- Turns with a switch's handle, 90 degrees clockwise to ON, and locks the box's latch and pan while ON.
- Datum: the axis of an 8 mm shaft on which it turns freely; x right, y up, seen from the front.
- Drive: a 3 × 22 mm pin across the shaft must have 35 degrees of free turn.
- Along the shaft: a 14.4 mm sleeve that turns separately ends 1.8 mm behind the pin's axis; the case's front wall is 18.8 mm in front of it.
- Handle: an 18 mm spigot with a socket for a 12 mm hexagon, 15 mm deep, kept on by a radial M4 screw.
- Latch bar: 4 mm thick, centred at x 2.5. It slides along the shaft's direction and must be free at OFF. A gate in it, 4.3 mm wide, spans y 40 to 47; above that the bar is solid and may serve as a stop.
- Pan hook: directly below the axis, its beam from radius 25 to 31. It must be caught from below soon after OFF.
- Pan pawl: held at x −55 by the pan. With the pan off it springs in to x −48, its shoulder at y 3, and must then keep the switch OFF.
- Forced torque: 4.5 N m.
- Quantity: 3,000 a year.

Hub, hexagon, rim and claw have to keep their angles to each other, so I cast them as one piece in zinc. Only the bore, reamed to 8.1 mm, and the M4 thread are cut afterwards.

The plate is 3 mm thick and runs in the 4.3 mm gate. Its rim has a radius of 46 mm, 1 mm inside the gate's end. At OFF a gap in the rim leaves the latch bar free; the first degrees of turn bring the rim into the gate.

Two arms reach out to 52 mm and strike the solid bar, one at OFF and the other after 90 degrees. There 4.5 N m becomes 4,500 / 49.5 = 91 N. With the pan off, the left arm meets the pawl's shoulder about 3 degrees from OFF.

The claw runs between radius 32 and 39, 1 mm below the pan hook's beam, and is under it within 10 degrees. Fan-shaped pockets at the rear give the pin its 35 degrees. At the front a 12 mm hexagon drives the handle, and a tapped lug beside it takes the screw.

The part in OpenSCAD (millimetres):

```openscad
// Interlock sector.

$fn = 180;
eps = 0.01;

DEPTH = 206;
SHEET = 1.5;
END = DEPTH / 2;
PITCH = 29;
COPPER = 2;
POLES = [for (k = [0:3]) (k - 1.5) * PITCH + COPPER / 2];
BARS_X = [-14, 37.5];
BAR_T = 4;
SHAFT_X = -16.5;
SPIGOT = 18;
KEEPER_Z = -8;
SLEEVE_GAP = 5.2;
DOG_D = 14.4;
DOG_L = 12;
CAM_T = 3;
LEAD = 35;
SHAFT = 8;
PIN = 3;
DRIVE_PIN_L = 22;
DRIVE_PIN_Y = POLES[0] - PITCH + SLEEVE_GAP / 2 - DOG_L - PIN / 2 - 0.3;
SECTOR_Y = DRIVE_PIN_Y - 1;
SECTOR_R = 46;
STOP_R = 52;
GATE_R = 40;
SECTOR_HUB = [-3.5, END - SHEET + SECTOR_Y - 0.3];
SECTOR_BORE = SHAFT + 0.1;
HEXAGON = 12;
KEEPER_R = 18.5;
KEEPER_AT = END + SECTOR_Y + KEEPER_Z;
CLAW_R = [32, 39];

rear = SECTOR_HUB[0];
nose = SECTOR_HUB[1];
left = BARS_X[0] - SHAFT_X - BAR_T / 2;
right = BARS_X[0] - SHAFT_X + BAR_T / 2;

// The plate's outline, clockwise, as arcs [centre, radius, from, to] joined by straight lines.
ROUND = 0.8;
WEB_R = CLAW_R[0] - 9;

function leg(r, a) = sqrt(r * r - a * a);
function bearing(p) = atan2(p[1], p[0]);

web_top = [14 + ROUND, leg(WEB_R + ROUND, 14 + ROUND)];
web_side = [leg(WEB_R + ROUND, 14 + ROUND), 14 + ROUND];
claw_root = [leg(CLAW_R[1] - ROUND, 14 - ROUND), 14 - ROUND];
claw_tip = [3.5 + ROUND, -leg(CLAW_R[1] - ROUND, 3.5 + ROUND)];
claw_inner = [3.5 + ROUND, -leg(CLAW_R[0] + ROUND, 3.5 + ROUND)];
throat = [leg(CLAW_R[0] - ROUND, 3 - ROUND), 3 - ROUND];
web_claw = [leg(WEB_R + ROUND, 3 - ROUND), 3 - ROUND];
web_stop = [-leg(WEB_R + ROUND, 8 + ROUND), -8 - ROUND];
rim_stop = [-leg(SECTOR_R + ROUND, left + ROUND), left + ROUND];
rim_gate = [left - 1 - ROUND, leg(SECTOR_R - ROUND, left - 1 - ROUND)];

OUTLINE = [
    [[right + ROUND, STOP_R - ROUND], ROUND, 180, 90],
    [[14 - ROUND, STOP_R - ROUND], ROUND, 90, 0],
    [web_top, ROUND, 180, bearing(web_top) + 180],
    [[0, 0], WEB_R, bearing(web_top), bearing(web_side)],
    [web_side, ROUND, bearing(web_side) + 180, 270],
    [claw_root, ROUND, 90, bearing(claw_root)],
    [[0, 0], CLAW_R[1], bearing(claw_root), bearing(claw_tip)],
    [claw_tip, ROUND, bearing(claw_tip), -180],
    [claw_inner, ROUND, 180, bearing(claw_inner) + 180],
    [[0, 0], CLAW_R[0], bearing(claw_inner), bearing(throat)],
    [throat, ROUND, bearing(throat), 90],
    [web_claw, ROUND, 90, bearing(web_claw) + 180],
    [[0, 0], WEB_R, bearing(web_claw), bearing(web_stop)],
    [web_stop, ROUND, bearing(web_stop) + 180, 90],
    [[-STOP_R + ROUND, -8 + ROUND], ROUND, -90, -180],
    [[-STOP_R + ROUND, left - ROUND], ROUND, 180, 90],
    [rim_stop, ROUND, -90, bearing(rim_stop) - 180],
    [[0, 0], SECTOR_R, bearing(rim_stop), bearing(rim_gate)],
    [rim_gate, ROUND, bearing(rim_gate), 0],
    [[left - 1 + ROUND, GATE_R - 1.5 + ROUND], ROUND, 180, 270],
    [[right - ROUND, GATE_R - 1.5 + ROUND], ROUND, 270, 360]
];

// Points of the outline at height z, moved inwards by the inset.
// The large arcs leave their end points to the roundings beside them.
function outline(inset, z) = [
    for (arc = OUTLINE)
        let (
            sweep = arc[3] - arc[2],
            n = max(3, ceil(abs(sweep) * $fn / 360)),
            skip = arc[0] == [0, 0] ? 1 : 0,
            r = arc[1] + sign(sweep) * inset
        )
        for (i = [skip : n - skip])
            let (a = arc[2] + sweep * i / n)
            [arc[0][0] + r * cos(a), arc[0][1] + r * sin(a), z]
];

module plate(t, draft) {
    low = outline(0, 0);
    high = outline(t * tan(draft), t);
    n = len(low);
    polyhedron(
        points = concat(low, high),
        faces = concat(
            [[for (i = [0 : n - 1]) n - 1 - i]],
            [[for (i = [0 : n - 1]) n + i]],
            [for (i = [0 : n - 1]) [i, (i + 1) % n, n + (i + 1) % n]],
            [for (i = [0 : n - 1]) [i, n + (i + 1) % n, n + i]]
        ),
        convexity = 10
    );
}

// Extrudes a convex outline from z0 to z1, narrowing by the draft; it starts eps before z0.
module raised(z0, z1, draft = 0) {
    h = abs(z1 - z0);
    translate([0, 0, z0])
        mirror([0, 0, z1 < z0 ? 1 : 0])
            hull() {
                translate([0, 0, -eps])
                    linear_extrude(eps) children();
                translate([0, 0, h - eps])
                    linear_extrude(eps) offset(delta = -h * tan(draft)) children();
            }
}

// A boss or pocket with this outline and corner radius.
module pad(points, z0, z1, r, draft = 0) {
    raised(z0, z1, draft)
        offset(r = r, $fn = 48) offset(delta = -r) polygon(points);
}

// Round boss or hole; it starts eps before z0.
module peg(d, z0, z1, draft = 0) {
    h = abs(z1 - z0);
    translate([0, 0, z0])
        mirror([0, 0, z1 < z0 ? 1 : 0])
            translate([0, 0, -eps])
                cylinder(h = h + eps, r1 = d / 2 + eps * tan(draft), r2 = d / 2 - h * tan(draft));
}

module hexagon(flats, z0, z1, draft = 0) {
    raised(z0, z1, draft) circle(r = flats / 2 / cos(30), $fn = 6);
}

// its rim runs in the latch bar's gate between two stops, and its claw under the pan's hook
module sector_casting() {
    reach = DRIVE_PIN_L / 2 + 0.5;
    flank = PIN / 2 + 0.1;
    half = LEAD / 2;
    fan = [
        [-flank / tan(half), flank],
        [reach * cos(LEAD) - flank * sin(LEAD), -reach * sin(LEAD) - flank * cos(LEAD)],
        [reach, -reach * tan(half)],
        [reach, flank]
    ];
    difference() {
        union() {
            difference() {
                union() {
                    plate(CAM_T, 1.5);
                    peg(29, 0, rear, draft = 2);
                    peg(SPIGOT + 8, CAM_T, nose, draft = 1);
                    pad([[-4.5, -KEEPER_R], [4.5, -KEEPER_R], [4.5, 0], [-4.5, 0]],
                        CAM_T, nose - 1, r = 0.8, draft = 0.8);
                }
                peg(SPIGOT + 3.5, nose, CAM_T, draft = 1.5);
            }
            hexagon(HEXAGON, CAM_T, nose, draft = 0.8);
        }
        peg(DOG_D + 1.5, rear, -2, draft = 3);
        for (turn = [0, 180])  // the drive pin's lost motion
            rotate([0, 0, turn])
                pad(fan, rear, 1.3, r = 0.4, draft = 2);
    }
}

difference() {
    sector_casting();
    translate([0, 0, rear - eps])
        cylinder(d = SECTOR_BORE, h = nose - rear + 2 * eps);
    translate([0, -SPIGOT / 2, KEEPER_AT])
        rotate([90, 0, 0])
            cylinder(d = 4, h = KEEPER_R - SPIGOT / 2);
}
```
